Needed, 150 a year: a mount that holds a bought injection valve on the front of an instrument, with the valve's drive behind the panel.

All positions are from the valve's axis.

- Panel: 1.5 mm sheet with a 32 mm hole. Three M4 screws from the front pass it at a radius of 23.5 mm, at 10, 130 and 250 degrees (anticlockwise from the right, seen from the front), into pillars behind it.
- Valve: body 34 mm across with a flat rear face and two M4 threads, 8 mm deep, at 11 mm to the left and right. These can be reached only from behind.
- A 6 mm shaft leaves the valve to the rear and turns 60 degrees. A coupling follows 8 mm behind the panel's front, so nothing may stand out into the panel's hole.
- The valve must sit centred on the drive.
- Torque: 1.5 N m in use, 3 N m at stall.
- Solvent may drip on it.

The valve's screws go in from behind and the panel's from the front, so the two joints need a ring between them. I turn it from 6061-T6 bar: 56 mm across, to take the outer screws, and 5 mm thick.

A recess 34.1 mm wide and 1 mm deep centres the valve in the ring, and it is turned together with the outline. The ring itself has 0.25 mm of play each way on the outer screws. These get their final tightening only once the coupling sits on both shafts, which lines the valve up with the drive. The two valve screws are countersunk into the rear face. Their heads reach 15.5 mm from the axis, so they lie within the panel's 16 mm radius and stand clear of the coupling. With 4 mm of floor, M4 x 10 screws enter the valve by 6 mm.

At stall the outer screws share 3,000/23.5 = 128 N, or 43 N each, and the inner two take 136 N each. The joints' friction carries both.

A 12 mm bore leaves the shaft free. The front edge is chamfered by 1 mm. The aluminium stays bare, so drips should be wiped off.

The part in CadQuery (millimetres):

```python
"""Valve flange."""

import math
import cadquery as cq

CLEAR = {2: 2.4, 2.5: 2.9, 3: 3.4, 4: 4.5, 5: 5.5, 6: 6.6}
SINK = 2.24  # ISO 10642 head over thread
VALVE_D = 34
VALVE_SCREW = 11
VALVE_FLANGE_D, VALVE_FLANGE_T, VALVE_SEAT, VALVE_BORE, VALVE_BOLT_R, VALVE_BOLTS = 56, 5, 1, 12, 23.5, (10, 130, 250)
SIDES = (-1, 1)


def polar(radius, angle):
    return radius * math.cos(math.radians(angle)), radius * math.sin(math.radians(angle))


result = (
    cq.Workplane("XY")
    .circle(VALVE_FLANGE_D / 2)
    .extrude(VALVE_FLANGE_T)
    .faces(">Z")
    .edges()
    .chamfer(1)
    .faces(">Z")
    .workplane()
    .hole(VALVE_D + 0.1, VALVE_SEAT)
    .faces("<Z")
    .workplane()
    .hole(VALVE_BORE)
    .pushPoints([(s * VALVE_SCREW, 0) for s in SIDES])
    .cskHole(CLEAR[4], 4 * SINK, 90)
    .faces(">Z")
    .workplane(origin=(0, 0, VALVE_FLANGE_T))
    .pushPoints([polar(VALVE_BOLT_R, a) for a in VALVE_BOLTS])
    .hole(CLEAR[4])
)
```
